- Closes a vacuum pump from below, cools its base and houses the motor's converter board. 400 a year.
- Datum: lower rim z = 0, pump axis; angles anticlockwise from above.
- Base above: 308 mm across, underside z = 66, M6 threads at (−38, ±68), (58, ±58). A 100 mm motor cover hangs down from it. A 24 mm duct for the valves' cables opens in its underside at (−64, −87).
- Water tube: 8 mm, looped at 64 mm radius, centre z = 60. It ends in a block 57.8 mm wide and 26 mm deep, 105 to 149 mm out at −86°, held by an M3 screw that runs inward at z = 45.
- Board: 120 × 74 mm, centred at x = −91, top at z = 44, M3 on 110 × 64. Its transistors heat a 70 × 16 mm area centred at x = −79. The long sides of both run along y.
- Drum below: same outline, six M6 on 288 mm at ±58, ±103, ±148°.
- Control panel: 184 mm wide, upright, at x = 101, on four M3 screws at y = ±87, z = 8 and 38. Beside it sit four cable clips on M4 screws at y = ±108, z = 25 and 53.
- At most 700 W goes into the water.

A shell with thick and thin places, 400 times a year, suits sand casting in A356: milled from solid, most of the block would become chips. Walls and roof are 7 mm, with 2° draft and fillets. Seats get extra stock and are machined.

- The roof touches the base and carries the tube in a 9 mm wide, 10 mm deep groove, bedded in heat-conducting epoxy. Along the groove the roof is 16 mm thick, which leaves 6 mm of metal under it.
- The same roof reaches down to the board. Four bosses end at z = 44. A pad ends at z = 45, so a soft 1.25 mm heat pad is squeezed to 1 mm over the transistors.
- A 103 mm hole clears the motor cover.
- A heavy boss surrounds the water block's pocket.
- The side at x = 101 is flat, with a window for the panel's sockets.

CAD program (build123d, mm):

```python
"""Cooling drum."""

import math
from collections import namedtuple
from build123d import *

Holes = namedtuple("Holes", "face spots d depth pitch head edge", defaults=(0, None, 0))  # tapped if it has a pitch; head: a counterbore; edge: a chamfer at the mouth
UP, DOWN = (Align.CENTER, Align.CENTER, Align.MIN), (Align.CENTER, Align.CENTER, Align.MAX)


def polar(r, *angles):
    return [(r * math.cos(math.radians(a)), r * math.sin(math.radians(a))) for a in angles]


def grid(xs, ys):
    return [(x, y) for x in xs for y in ys]


def top(z):
    return Plane.XY.offset(z)


def under(z):
    """A face that looks down; its y runs against the piece's."""
    return Plane((0, 0, z), (1, 0, 0), (0, 0, -1))


def side(angle, r, z=0):
    """A face that looks outward at this angle and radius; its y is up."""
    return Plane((*polar(r, angle)[0], z), polar(1, angle + 90)[0], polar(1, angle)[0])


BODY_R, EDGE = 154, 0.5
BREAK = 0.3  # the chamfer on the other cut edges that a hand meets
COOLER_H = 66
BOLT_R = 144
COVER_R = 50
GLAND_X = -64
DUCT_Y = 87
DUCT_D = 24
DRUM_TAPS = Holes(under(0), [*grid([-38], (-68, 68)), *grid([58], (-58, 58))], 6, 14, 1)
WATER_A = -86
WATER_FLAT = 149
WATER_FLAT_H = 28
WATER_W = 58
WATER_H = 26
WATER_BACK = 105
WATER_Y = 18
TUBE_D = 8
TUBE_Z = -6
LOOP_R = 64
TUBE_BEND = 24
TUBE_TURN = 45
SOCKET_L = 8
BED_PLAY = 0.5
TUBE_COS, TUBE_SIN = polar(1, TUBE_TURN)[0]
TUBE_SLANT = ((LOOP_R + TUBE_BEND) * TUBE_COS - WATER_Y - TUBE_BEND) / TUBE_SIN
TUBE_LEG = WATER_BACK + SOCKET_L - (LOOP_R + TUBE_BEND) * TUBE_SIN - TUBE_SLANT * TUBE_COS
TUBE_RUNS = [(TUBE_LEG, TUBE_BEND, -TUBE_TURN), (TUBE_SLANT, LOOP_R, 180 + 2 * TUBE_TURN), (TUBE_SLANT, TUBE_BEND, -TUBE_TURN)]  # a straight, then a bend
FLAT_X, WALL, ROOF_T, DRAFT, CAST_R, STOCK = 101, 7, 7, 2, 4, 3
TIE_SPOTS = polar(BOLT_R, -103, -58, 58, 103, 148, -148)
TIE_BOSS_R = 9
OPENING_R = COVER_R + 1.5
RING_H = 16
PANEL_W, PANEL_T, PANEL_SCREW_Y, WINDOW_W, WINDOW_EDGE, WINDOW_R = 184, 1.5, 87, 164, 5, 6.5
PANEL_FACE = side(0, FLAT_X - PANEL_T)
TIE_RELIEFS = Holes(top(COOLER_H), TIE_SPOTS, 9, 46)
CONTROL_TAPS = Holes(PANEL_FACE, grid((-PANEL_SCREW_Y, PANEL_SCREW_Y), (8, 38)), 3, 10, 0.5)
CLIP_TAPS = Holes(side(0, FLAT_X), grid((-108, 108), (25, 53)), 4, 7, 0.7)
DRUM_HOLES = Holes(under(COOLER_H - RING_H), DRUM_TAPS.spots, 6.6, RING_H, head=(12, 2))
BOARD_X = -91
BOARD_Z = 44
BOARD_SPOTS = grid((-55, 55), (-32, 32))
PAD_L, PAD_W, PAD_T, PAD_Y = 70, 16, 1, 12  # the heat pad over the transistors
BOARD_FACE = Plane((BOARD_X, 0, BOARD_Z), (0, 1, 0), (0, 0, -1))
BOARD_TAPS = Holes(BOARD_FACE, BOARD_SPOTS, 3, 8, 0.5)
COOLER_HOLES = [TIE_RELIEFS, Holes(under(0), TIE_SPOTS, 6, 22, 1), DRUM_HOLES, BOARD_TAPS,
                Holes(top(COOLER_H), [(GLAND_X, -DUCT_Y)], DUCT_D, ROOF_T + 1), Holes(side(WATER_A, WATER_BACK, COOLER_H - 21), [(0, 0)], 3, 7, 0.5)]


def turn(outside, inside=None, grooves=(), inner_grooves=()):
    """Revolves the section between two rising profiles of (r, z), less its grooves."""
    with BuildSketch(Plane.XZ, mode=Mode.PRIVATE) as section:
        Polygon(*outside, *(inside or [(0, outside[0][1]), (0, outside[-1][1])])[::-1], align=None)
        for cuts, way in ((grooves, Align.MIN), (inner_grooves, Align.MAX)):
            for r, z0, z1 in cuts:
                with Locations((r, z0)):
                    Rectangle(BODY_R, z1 - z0, align=(way, Align.MIN), mode=Mode.SUBTRACT)
    revolve(section.sketch, Axis.Z)


def places(holes, lift=0):
    """Where the head of a screw sits at each hole."""
    return [holes.face.location * Pos(x, y, lift - (holes.head[1] if holes.head else 0)) for x, y in holes.spots]


def drill(*sets):
    for holes in sets:
        with Locations(*places(holes._replace(head=None))):
            Cylinder(holes.d / 2, holes.depth, align=DOWN, mode=Mode.SUBTRACT)
            if holes.pitch:
                Cylinder(core(holes) / 2, holes.depth + 3 * holes.pitch, align=DOWN, mode=Mode.SUBTRACT)
            if holes.head:
                Cylinder(holes.head[0] / 2, holes.head[1], align=DOWN, mode=Mode.SUBTRACT)
            if holes.edge:
                Cone(mouth(holes) / 2, mouth(holes) / 2 + holes.edge, holes.edge, align=DOWN, mode=Mode.SUBTRACT)


def mouth(holes):
    return holes.head[0] if holes.head else holes.d


def core(holes):
    """The stock drill for a tap."""
    step = 0.05 if holes.d - holes.pitch < 13 else 0.25
    return round((holes.d - holes.pitch) / step) * step


def tube_path():
    with BuildLine(mode=Mode.PRIVATE) as path:
        at, heading = Vector(WATER_BACK + SOCKET_L, WATER_Y), Vector(-1, 0)
        for straight, radius, angle in TUBE_RUNS:
            bend = JernArc(Line(at, at + heading * straight) @ 1, heading, radius, angle)
            at, heading = bend @ 1, bend % 1
        Line(at, at + heading * TUBE_LEG)
    return path.wire()


def tube_bed():
    """The groove in which the tube is bedded."""
    return Rot(Z=WATER_A) * Face(tube_path().offset_2d(TUBE_D / 2 + BED_PLAY))


def water_pocket():
    with BuildSketch(mode=Mode.PRIVATE) as pocket, Locations(Rot(Z=WATER_A) * Pos(WATER_BACK, 0)):
        RectangleRounded(WATER_W, WATER_W, 5, align=(Align.MIN, Align.CENTER))
    return pocket.sketch


def drum_outline(grow=0):
    with BuildSketch(mode=Mode.PRIVATE) as outline:
        Circle(BODY_R + grow)
        split(bisect_by=Plane.YZ.offset(FLAT_X + grow), keep=Keep.BOTTOM)
    return outline.sketch


def drum_room(high):
    """The cast inside of a drum."""
    with BuildPart(mode=Mode.PRIVATE) as room:
        with BuildSketch(top(-STOCK)) as plan:
            add(drum_outline(-WALL))
            with Locations(*TIE_SPOTS):
                Circle(TIE_BOSS_R, mode=Mode.SUBTRACT)
            offset(amount=-2 * CAST_R)
            offset(amount=2 * CAST_R)
        extrude(amount=STOCK + high - ROOF_T, taper=DRAFT)
        fillet(room.edges().group_by(Axis.Z)[-1], CAST_R - 1)
    return room.part


def pad(outline, high, deep):
    """A boss under a drum's roof, with draft and a fillet at its root."""
    with BuildPart(mode=Mode.PRIVATE) as boss:
        with Locations(under(high)):
            Box(3 * BODY_R, 3 * BODY_R, ROOF_T - 0.1, align=UP)
        extrude(under(high) * outline, deep, taper=DRAFT)
        fillet(boss.edges(Select.NEW), CAST_R - 1)
    return boss.part


def cooler_pads(stock=0):
    """The tube's ring and its way to the water block, that block's boss, and the seats of the board."""
    outward, on_board = Rot(Z=-WATER_A), Pos(BOARD_X, 0) * Rot(Z=-90)
    return [pad(Circle(LOOP_R + 11), COOLER_H, RING_H),
            *[pad(Pos(spot) * Circle(10), COOLER_H, RING_H) for spot in DRUM_HOLES.spots],
            pad(outward * Pos(LOOP_R + 11, 0) * RectangleRounded(46, WATER_W + 8, CAST_R), COOLER_H, RING_H),
            pad(outward * Pos(WATER_BACK + 15, 0) * RectangleRounded(WATER_W, WATER_W + 14, CAST_R), COOLER_H, WATER_FLAT_H + ROOF_T),
            *[pad(on_board * Pos(spot) * Circle(5), COOLER_H, COOLER_H - BOARD_Z + stock) for spot in BOARD_SPOTS],
            pad(on_board * Pos(0, PAD_Y) * RectangleRounded(PAD_L + 2, PAD_W + 2, CAST_R), COOLER_H, COOLER_H - BOARD_Z - PAD_T + stock)]


def window(high):
    with BuildSketch(mode=Mode.PRIVATE) as opening, Locations((0, WINDOW_EDGE)):
        RectangleRounded(WINDOW_W, high - ROOF_T - WINDOW_EDGE + 2, WINDOW_R, align=(Align.CENTER, Align.MIN))
    return opening.sketch


def drum(high, pads):
    """A drum's shell with the seat and window of its panel."""
    with BuildPart(mode=Mode.PRIVATE) as shell:
        turn([(BODY_R - EDGE, 0), (BODY_R, EDGE), (BODY_R, high - EDGE), (BODY_R - EDGE, high)])
        split(bisect_by=Plane.YZ.offset(FLAT_X), keep=Keep.BOTTOM)
        add(drum_room(high) - pads, mode=Mode.SUBTRACT)
        with Locations(PANEL_FACE):
            Box(PANEL_W + 0.6, 2 * high, PANEL_T, align=UP, mode=Mode.SUBTRACT)
        chamfer(shell.faces().group_by(Axis.X)[-1].edges().filter_by(lambda e: math.hypot(FLAT_X, e.center().Y) < BODY_R - 1), BREAK)
        extrude(PANEL_FACE * window(high), -2 * WALL, mode=Mode.SUBTRACT)
    return shell.part


shell = drum(COOLER_H, cooler_pads())
with BuildPart() as cooler:
    add(shell)
    Hole(OPENING_R)
    extrude(Pos(Z=COOLER_H) * tube_bed(), TUBE_D / 2 - TUBE_Z, dir=(0, 0, -1), mode=Mode.SUBTRACT)
    with Locations(side(WATER_A, WATER_FLAT, COOLER_H)):
        Box(2 * WATER_W, 2 * WATER_FLAT_H, WALL, align=UP, mode=Mode.SUBTRACT)
    chamfer(cooler.edges(Select.NEW).sort_by(SortBy.LENGTH)[-2:], BREAK)
    extrude(Pos(Z=COOLER_H) * water_pocket(), -WATER_H, mode=Mode.SUBTRACT)
    drill(CONTROL_TAPS, CLIP_TAPS, *COOLER_HOLES)

result = cooler.part
```
